This deck joins two crossed ball slides in a probe positioner. Sizes in mm; positions as x/y from the centre of its top face, x forward.

- It stands on the lower slide's top: M2.5 threads at ±9/0. Fixed gibs beside that slide lie only 0.35 lower.
- The upper slide, 38.1 × 18, runs along y, 0.35 above the deck, from +5.8 to −6.1. Its 2 mm stop pin hangs 4 deep at 5/−9.5, its spring pin 5.5 deep at 0/−16.3.
- Return spring: 4.5 across, axis 2.7 down, to a fixed pin at 0/16.3, 8 deep.
- Gibs: M2.5 screws at ±15/±11.4; 2 mm pins, 3 deep, at ±14/±16. Preload 80 N, set by a key from the rear.
- Cage tabs, 1.3 deep at ±9.5/10, move ±3.4.
- Rear: drive block, M2.5 screw at y 7, 2 mm pin at y 2.6, both 3.15 down.
- Tipping load 290 N mm; 15–35 °C; 500 yearly.

Two guides cross here at right angles, so the screws into the lower slide have to lie beneath the upper guide. Their counterbores are 6.2 mm deep, which puts the heads 3.7 mm below the top face. They stand 9 − 2.4 − 4 = 2.6 mm clear of the spring channel. The tipping load adds about 290/18 = 16 N to one screw.

The deck is a plain block, 38.1 mm square and 9.5 mm thick, milled from 6061-T6 and anodised. It rides on the lower slide, and its 11 cm³ or so weigh 30 g instead of 86 g in steel. The thickness holds the fixed spring pin, which reaches 8 mm down. The flat underside clears the lower gibs by 0.35 mm.

The front gib's pins bear on the walls of 3 mm wells. Two M2.5 set screws in the rear face push the other gib's pins, since a key comes from there. A notch 13.9 mm long limits the stop pin's travel.

The part in OpenSCAD (millimetres):

```openscad
// Y base.

$fn = 96;
EPS = 0.01;

M2_5 = 2.5;
PITCH = 0.45;
CLEAR_D = 2.9;
SEAT_D = 4.8;
GRIP = 3.3;  // under the head
THREAD_H = 5.6;  // tapped
CORE_H = 7;  // drilled
PIN_D = 2;
PEG_DEPTH = 3.2;
STAGE = 38.1;
HALF = STAGE / 2;
STROKE = 5.8;  // each way from the middle
OVERRUN = 0.3;  // the slide's room beyond its screw's stop
RACE_T = 6;
RUN_GAP = 0.35;
GIB_W = 9;
SLIDE_W = 18;
STAGE_H = RACE_T + RUN_GAP;
CAGE_GAP = HALF - GIB_W - SLIDE_W / 2;
ROW_Y = (SLIDE_W + CAGE_GAP) / 2;
GIB_SCREW_X = 11.4;
GIB_SCREW_Y = 15;
SLIDE_SCREW_X = 9;
// a gib's pins stand in wells in the bed; the fixed gib's bear on the outer wall
GIB_PIN_X = 16;
GIB_PIN_Y = 14;
WELL_D = 3;
WELL_H = 3.5;
GIB_TAKE_UP = 0.2;
PRELOAD_Z = -2;
TAB_X = -10;
TAB_W = 3;
CAGE_RUN = 3.4;
TAB_SLOT_L = TAB_W + 2 * CAGE_RUN + 0.1;
TAB_SLOT_W = 2;
TAB_SLOT_H = 1.8;
CHANNEL_W = 8;
CHANNEL_END = -10;
Y_CHANNEL_H = 8;
SPRING_SLOT_W = 6;
SPRING_SLOT_H = 5.2;
HOOK_X = 16.3;
STOP_X = 9.5;
NOTCH_W = 7;
NOTCH_H = 4.5;
NOTCH_R = 1.6;
NOTCH_X = STOP_X + OVERRUN / 2;
NOTCH_L = 2 * STROKE + OVERRUN + PIN_D;
DECK_T = 9.5;
MOUNT_Y = 7;  // the drive block's screw, to one side of the middle
Y_BLOCK_SCREW = [-13.6, MOUNT_Y];
Y_BLOCK_PIN = [-13.6, 2.6];
Y_SCREW_Z = 4.1;
SIDES = [1, -1];
Y_SET = -1;  // the side of the bed on which a key reaches the preload screws

// Down from z = 0, open at the top.
module hole(d, depth) {
    translate([0, 0, -depth]) cylinder(d = d, h = depth + EPS);
}

module tapped(core_h = CORE_H, thread_h = THREAD_H) {
    hole(M2_5 - PITCH, core_h);
    hole(M2_5, thread_h);
}

module counterbored(thickness, grip = GRIP) {
    hole(CLEAR_D, thickness + EPS);
    hole(SEAT_D, thickness - grip);
}

// Cuts a profile into the bed.
module pocket(depth) {
    translate([0, 0, -depth]) linear_extrude(depth + EPS) children();
}

module y_bed() {
    rotate([0, 0, -90]) children();
}

module y_seat() {
    translate([-HALF, 0, STAGE_H + Y_SCREW_Z]) rotate([0, -90, 0]) children();
}

// For the gib screws, the spring's anchor, the gibs' pins and, on this side, the preload screws.
module bed_holes(side) {
    room = (WELL_D - PIN_D) / 2;
    for (i = SIDES, j = SIDES)
        translate([i * GIB_SCREW_X, j * GIB_SCREW_Y, 0]) tapped();
    translate([-HOOK_X, 0, -SPRING_SLOT_H]) hole(PIN_D, DECK_T - SPRING_SLOT_H + EPS);
    for (s = SIDES) {
        for (y = [room - GIB_PIN_Y, GIB_PIN_Y + room - GIB_TAKE_UP])
            translate([s * GIB_PIN_X, side * y, 0]) hole(WELL_D, WELL_H);
        translate([s * GIB_PIN_X, side * HALF, PRELOAD_Z])
            rotate([-side * 90, 0, 0])
                tapped(HALF - GIB_PIN_Y + 0.5, HALF - GIB_PIN_Y - 0.3);
    }
}

// Where a screw block stands.
module mount_holes(screw, pin) {
    translate(screw) tapped();
    translate(pin) hole(PIN_D, PEG_DEPTH);
}

module channel_profile(channel_h) {
    r = CHANNEL_W / 2;
    translate([0, r - channel_h]) circle(r);
    translate([-r, r - channel_h]) square([CHANNEL_W, channel_h - r + EPS]);
}

// Spring channel, stop notch and cage slots under a slide.
module cut_bed(channel_h) {
    pocket(SPRING_SLOT_H) square([STAGE + 2 * EPS, SPRING_SLOT_W], center = true);

    translate([CHANNEL_END, 0, 0]) {
        rotate([90, 0, 90])
            linear_extrude(HALF - CHANNEL_END + EPS) channel_profile(channel_h);
        rotate_extrude()
            intersection() {
                channel_profile(channel_h);
                translate([0, -channel_h - 1]) square([CHANNEL_W, channel_h + 2]);
            }
    }

    pocket(NOTCH_H)
        translate([NOTCH_X, NOTCH_W / 2])
            offset(r = NOTCH_R)
                square([NOTCH_L - 2 * NOTCH_R, NOTCH_W - 2 * NOTCH_R], center = true);

    for (s = SIDES)
        pocket(TAB_SLOT_H)
            translate([TAB_X, s * ROW_Y])
                hull()
                    for (e = SIDES)
                        translate([e * (TAB_SLOT_L - TAB_SLOT_W) / 2, 0]) circle(d = TAB_SLOT_W);
}

difference() {
    translate([-HALF, -HALF, -DECK_T]) cube([STAGE, STAGE, DECK_T]);
    y_bed() {
        cut_bed(Y_CHANNEL_H);
        bed_holes(Y_SET);
    }
    y_seat() mount_holes(Y_BLOCK_SCREW, Y_BLOCK_PIN);
    for (s = SIDES)
        translate([s * SLIDE_SCREW_X, 0, 0]) counterbored(DECK_T);
}
```
